We need the cloth cover for a fold-down ironing board, 3,000 a year. It has to stay taut under a hot steam iron and let steam through.

- The board is a steel pan with 5 mm of felt on top. Over its rim it measures 1166 x 303 and tapers over the last 310 or so to a nose about 87 wide. The felt's corners are rounded, the pan's are cut straight across.
- The rim hangs 26 below the pan's top, but only 14 at the rear edge.
- An axle crosses the board 49 from the rear edge, 14 below the pan's top, and sticks out on both sides. A washer 1.6 thick fills most of the 2 mm between rim and pivot plate.
- With the board folded up, two strut tubes cross the rear edge. Their nearest faces are 20.7 below the pan's top.
- A 3 mm drawcord, tied under the board, pulls the cover tight.

Cloth 1 mm thick brings the board to 1168 x 305. The skirt wraps the rim and turns in 16 mm under it as a hem for the drawcord, so one pull tightens the top from nose, sides and rear. A single layer would give the cord nothing to run in, so on nose and sides the hem's last 12 mm are turned back over it on the inside and stitched down 2 mm from the edge: a tunnel 10 mm wide when flat. It is drawn opened by the cord, 5 wide and 3 high inside, which takes 31 mm of cloth from the skirt's outside to the edge. That edge stops 7 mm in from the skirt, because at the nose's corners the pan's straight cut brings its rim 6 mm in. At the rear the cord runs between the flap's two layers.

Round the nose the hem is shorter than the edge above it, and the surplus cloth has to go somewhere. It is laid in 14 folds, 17 mm apart, that widen down the skirt.

For the last 80 mm the sides are left bare, because 1 mm of cloth has no room beside the washer between rim and pivot plate. The rear edge keeps its own flap, 275 mm wide. It reaches only 16 mm below the pan's top, so the folded struts clear it by 4.7 mm. The flap is doubled and drawn in under the low rear rim. The cover is sewn, then stretched over a form of the padded board.

The part in FreeCAD (millimetres):

```python
"""Board cover. The origin is on the axle, midway across the board; the nose points to -y, and the pan's top is at z = 14."""

import math

import FreeCAD as App
import Part
from FreeCAD import Vector

BOARD_L = 1168
BOARD_W = 305
BOARD_REAR = 50
TAPER_L, NOSE_W, NOSE_R, SHOULDER_R, REAR_R = 311, 88, 25, 10, 7
CLOTH, PAD_T, EDGE_R, HEM, HEM_R, BARE = 1, 5, 6, 15, 1.5, 80
GATHERS, GATHER_PITCH, GATHER_R, GATHER_H = 14, 17, 3.5, 21  # folds in the skirt, round the nose
CORD_D, TUNNEL, STITCHED = 3, 5, 2  # the drawcord's tunnel: height and width inside, and the edge stitched down beside it
PAN_TOP = 14
RIM = 26
REAR_RIM = 14
TURN = math.atan2(TAPER_L, (BOARD_W - NOSE_W) / 2)  # from the nose's edge to the tapered side


def board_corners(inset):
    nose = BOARD_REAR - BOARD_L
    half = [
        (NOSE_W / 2 - inset * math.tan(TURN / 2), nose + inset),
        (BOARD_W / 2 - inset, nose + TAPER_L + inset * math.tan(math.pi / 4 - TURN / 2)),
        (BOARD_W / 2 - inset, BOARD_REAR - inset),
    ]
    return half + [(-x, y) for x, y in reversed(half)]


def board(inset, depth, height):
    """The board's plan with its corners rounded, extruded from that depth under the pan's top."""
    corners = board_corners(inset)
    points = [Vector(x, y, PAN_TOP - depth) for x, y in corners]
    body = Part.Face(Part.makePolygon(points + points[:1])).extrude(Vector(0, 0, height))
    for (x, y), radius in zip(corners, (NOSE_R, SHOULDER_R, REAR_R)):
        if radius > inset:
            # the upright edges at this corner and at its mirror image
            edges = [
                e for e in body.Edges
                if math.hypot(abs(e.CenterOfMass.x) - x, e.CenterOfMass.y - y) < 1e-4
            ]
            body = body.makeFillet(radius - inset, edges)
    return body


def round_ends(body, top_r, bottom_r):
    """Fillet the edges round the top face and round the bottom face."""
    for pick, radius in (max, top_r), (min, bottom_r):
        face = pick(body.Faces, key=lambda f: f.CenterOfMass.z)
        body = body.makeFillet(radius, face.Edges)
    return body


def padded(inset, depth):
    """The upholstered board as a solid, down to that depth under the pan's top; inset 0 is the outside of the cloth."""
    body = board(inset, depth, depth + PAD_T + CLOTH - inset)
    return round_ends(body, EDGE_R - inset, HEM_R - inset)


def skirt_point(distance):
    """The point of the skirt's inside at that distance along it from the middle of the nose."""
    x, y = board_corners(CLOTH)[0]
    radius = NOSE_R - CLOTH
    flat = x - radius * math.tan(TURN / 2)
    beyond = abs(distance) - flat
    angle = min(max(beyond / radius, 0), TURN)
    straight = beyond - radius * angle
    x = flat + radius * math.sin(angle) + straight * math.cos(angle)
    y += radius * (1 - math.cos(angle)) + straight * math.sin(angle)
    return math.copysign(x, distance), y


def gathers(inset):
    """The folds round the nose, each widening down the skirt; inset as for padded."""
    low = PAN_TOP - RIM + HEM_R + CLOTH
    places = [skirt_point((k - (GATHERS - 1) / 2) * GATHER_PITCH) for k in range(GATHERS)]
    wide, narrow = GATHER_R + CLOTH - inset, GATHER_R / 3 + CLOTH - inset
    fold = Part.makeCone(wide, narrow, GATHER_H + 2 * (CLOTH - inset))
    fold = round_ends(fold, 0.8 * narrow, 0.8 * wide)
    fold = fold.rotated(Vector(0, 0, 0), Vector(0, 0, 1), 90)
    return [fold.translated(Vector(x, y, low + inset - CLOTH)) for x, y in places]


def tunnel():
    """On nose and sides the hem's edge is turned back over the drawcord, and stitched down clear of the pan's rim."""
    wall = HEM - TUNNEL - CLOTH
    room = board(HEM - TUNNEL, RIM, CORD_D).cut(board(HEM, RIM, CORD_D))
    return (
        board(wall, RIM, CORD_D + CLOTH)
        .fuse(board(wall - STITCHED, RIM, CLOTH))
        .cut(room)
        .cut(board(HEM + CLOTH, RIM, RIM))
    )


def cover_cutouts():
    """Where the skirt is cut away: round the axle, and behind it for the stowed struts."""
    outer, inner = BOARD_W / 2 + HEM, BOARD_W / 2 - HEM
    bottom, flap = PAN_TOP - 2 * RIM, PAN_TOP - REAR_RIM - 2 * CLOTH
    points = [
        Vector(x, BOARD_REAR - BARE, z)
        for x, z in [
            (-outer, bottom), (outer, bottom), (outer, PAN_TOP), (inner, PAN_TOP),
            (inner, flap), (-inner, flap), (-inner, PAN_TOP), (-outer, PAN_TOP),
        ]
    ]
    return Part.Face(Part.makePolygon(points + points[:1])).extrude(Vector(0, BARE + HEM, 0))


def rear_hem():
    """The cover's rear flap is doubled, and drawn in under the low rear rim."""
    width = BOARD_W - 2 * HEM
    corner = Vector(-width / 2, BOARD_REAR - HEM, PAN_TOP - REAR_RIM - 2 * CLOTH)
    return Part.makeBox(width, HEM, 2 * CLOTH, corner)


# the seam between its two layers
seam = (
    Part.makeBox(BOARD_W, CLOTH, CLOTH, Vector(-BOARD_W / 2, -CLOTH / 2, -CLOTH / 2))
    .rotated(Vector(0, 0, 0), Vector(1, 0, 0), 45)
    .translated(Vector(0, BOARD_REAR, PAN_TOP - REAR_RIM - CLOTH))
)

cover = (
    padded(0, RIM + CLOTH)
    .fuse(gathers(0))
    .cut(padded(CLOTH, RIM))
    .cut(gathers(CLOTH))
    .cut(board(HEM + CLOTH, RIM + CLOTH, CLOTH))  # the hem is drawn in under the rim
    .fuse(tunnel())
    .cut(cover_cutouts())
    .fuse(rear_hem())
    .cut(seam)
)

result = cover.removeSplitter()
Part.show(result)
```
